- Top of an electrical cabinet in a dusty welding shop.
- It closes a sheet-metal shell with back and two sides, 540 mm wide and 245 mm deep outside. The sides turn inward at the front by 18 mm each.
- It must complete the front frame between those two rims, flush with them, so that a door gasket can run all round. The gasket is 12 mm wide and starts 4 mm below the cabinet's top.
- A tab on the shut door sits 20 mm below the cabinet's top, and reaches in under the front frame. The frame must stop the door from being lifted off its hinges, after no more than 3 mm of lift.
- All seams must end up dust-tight.
- Only its own weight to carry.
- 60 cabinets a year.

The front edge does two jobs, so it is folded down by 18 mm. The gasket needs the strip from 4 to 16 mm below the top, which fits on this lip. The door's tab, 20 mm down, meets the lip's lower edge after 2 mm of lift and keeps the shut door on.

Between the side rims there are 540 - 36 = 504 mm. The lip is 503 mm long, so it drops in with half a millimetre at each end, a gap that weld fills easily.

The top is 540 x 245 mm and lies on the shell's edges, where it can be welded from outside. DC01 sheet of 1.5 mm bends to a 1.5 mm inside radius and is stiff enough with its folded edge. Small reliefs beside the lip keep the corners from tearing in the bend. Each leaves a slot in the top, 1 mm wide and 4.5 mm deep, which ends 1.5 mm behind the bend. 3 mm of that depth opens into the cabinet behind the side's rim, and left open it would let dust in. Both slots are therefore filled with weld, in one run with the gaps at the lip's ends, and ground flush before the powder coat. They are narrower than the sheet is thick, so the weld bridges them easily. Laser and press brake need no tooling of its own, and powder coat goes on after welding.

The model, in CadQuery:

```python
"""Cabinet roof, drawn upside down: its outer face lies on z = 0 and the lip points to +z.

The origin is the middle of the rear edge, and +y points to the door.
"""

import cadquery as cq

BACK = (0, 1, 0)
UP = (0, 0, 1)
CABINET_W = 540
CABINET_D = 245
CABINET_T = 1.5
CABINET_LIP = 18
FROM_BASE = (True, False, False)


def flange(corner, outward, length, height, t, rise=UP, r=None):
    """A square bend with its flange, of inside radius t unless r is given; corner is the middle of the sharp outside edge."""
    outside = t + (r or t)
    plane = cq.Plane(corner, outward, cq.Vector(outward).cross(cq.Vector(rise)))
    return (
        cq.Workplane(plane)
        .moveTo(-outside, 0)
        .radiusArc((0, outside), -outside)
        .lineTo(0, height)
        .lineTo(-t, height)
        .lineTo(-t, outside)
        .radiusArc((-outside, t), outside - t)
        .close()
        .extrude(length / 2, both=True)
    )


t = CABINET_T
lip = CABINET_W - 2 * CABINET_LIP - 1
roof = (
    cq.Workplane("XY")
    .box(CABINET_W, CABINET_D, t, centered=FROM_BASE)
    .edges("|Z")
    .fillet(2 * t)
)
# bend reliefs, welded shut with the lip's ends
roof = roof.cut(cq.Workplane("XY", origin=(0, CABINET_D, 0)).rect(lip + 2, 6 * t).extrude(t))
roof = roof.union(cq.Workplane("XY").box(lip, CABINET_D - 2 * t, t, centered=FROM_BASE))
roof = roof.union(flange((0, CABINET_D, 0), BACK, lip, CABINET_LIP, t))

result = roof
```
